Four magnets in a DC motor are bonded inside this tube, which closes their magnetic circuit and forms the motor's outer shell. From its front end, the magnets lie between 22 and 108 mm, with an outer radius of 50.95 mm, and each gives about 1.19 mWb. End shields 110 mm across stand 157 mm apart and enter both ends by 6 mm, on 103.96 mm registers with O-rings. A brush plate lies between 148.5 and 151 mm. Its lug, a 5.7 mm round centred 48.8 mm above the axis, must be held midway between two magnets. The motor works outdoors and is hosed down; 5,000 tubes are needed a year.

The wall has to carry flux, so it must be magnetic steel; mild steel does that cheaply. Half of each magnet's flux goes each way round: 0.6 mWb through 4 × 86 mm is 1.7 T. A 3 mm wall would need 2.3 T, beyond what mild steel carries well. With 4 mm the tube is 110 mm outside and 102 mm inside.

- It is sawn from drawn tube, and only the ends are turned, to 104 mm over 6.3 mm. The wall is 3 mm there, clear of the magnets.
- A small chamfer leads the O-rings in without cutting them.
- A 6 mm round notch behind the rear register, ending 9.5 mm from the tube's end, cuts 0.8 mm into the wall. The brush plate's lug has 0.15 mm of room round it there, which holds the brushes within about 0.3 degrees of their place.
- Powder coat outside keeps rust off.

CAD program (FreeCAD, mm):

```python
"""Tube."""

import FreeCAD as App
import Part
from FreeCAD import Vector

LEAD_IN = 0.7
MOTOR_D, MOTOR_L, TUBE_WALL = 110, 187, 4
FRONT_L, REAR_L = 16, 14
TUBE_L = MOTOR_L - FRONT_L - REAR_L
REGISTER_D = 104
REGISTER_L = 6
CLOCK_R, CLOCK_D = 48.8, 6  # notch in the tube that sets the brushes to the magnets
PLATE_T = 2.5


def turned(points):
    """An outline of (radius, z), revolved about the Z axis."""
    corners = [Vector(r, 0, z) for r, z in points]
    outline = Part.makePolygon(corners + corners[:1])
    return Part.Face(outline).revolve(Vector(0, 0, 0), Vector(0, 0, 1), 360)


SHIELD_R, TUBE_BORE_R = MOTOR_D / 2, MOTOR_D / 2 - TUBE_WALL
TUBE_END = [
    (SHIELD_R, 0.3),
    (SHIELD_R - 0.3, 0),
    (REGISTER_D / 2 + LEAD_IN, 0),
    (REGISTER_D / 2, LEAD_IN),
    (REGISTER_D / 2, REGISTER_L + 0.3),
    (TUBE_BORE_R, REGISTER_L + 0.3),
]
CLOCK_DEEP = REGISTER_L + PLATE_T + 1

tube = turned([*TUBE_END, *[(r, TUBE_L - z) for r, z in reversed(TUBE_END)]])
notch = Part.makeCylinder(CLOCK_D / 2, CLOCK_DEEP, Vector(0, CLOCK_R, TUBE_L - CLOCK_DEEP))
tube = tube.cut(notch)

result = tube
Part.show(result)
```
